A ring is needed to pass clamping force from a mower's sprocket hub to the inner ring of its shaft bearing. Both sit on the same 25 mm shaft. Taking the bearing's outer face as datum, the hub begins 13 mm away. The bearing's inner ring is 33.6 mm across outside; the ring may touch nothing beyond that, because the seal and outer ring stand still while it turns. An M10 end bolt clamps the stack with up to about 25 kN. Splashed mud and water reach the place. With two per mower, the shop needs 2,000 a year.

The gap sets the length at 13 mm, and the ends must be flat and parallel or the clamp would tilt the bearing. The ring is therefore bored and parted from bar, then faced to length.

The bore is 25.2 mm, so it slides over the shaft without having to centre anything. Outside it is 31.75 mm, a stock bar size that needs no turning and stays 0.9 mm a side within the bearing's inner ring.

That leaves a section of 293 mm². At 25 kN the stress is 85 MPa, well within plain S235, so a harder steel would gain nothing. Zinc plating keeps rust from locking it to the shaft.

The model, in FreeCAD:

```python
"""Sprocket spacer."""

import FreeCAD as App
import Part
from FreeCAD import Vector

BODY_X = 292
TRACK_X = 401
SPROCKET_HUB_W = 36
B6205 = (25, 52, 15, 33.6)
OUTER_SEAT = 63
HUB_SEAT = TRACK_X - BODY_X - SPROCKET_HUB_W / 2
SPACER_D, SPACER_L = 31.75, HUB_SEAT - OUTER_SEAT - B6205[2]
bore = B6205[0] + 0.2
outside = SPACER_D
length = SPACER_L

ring = Part.makeCylinder(outside / 2, length)
hole = Part.makeCylinder(bore / 2, length + 2, Vector(0, 0, -1))
ring = ring.cut(hole)

result = ring
Part.show(result)
```
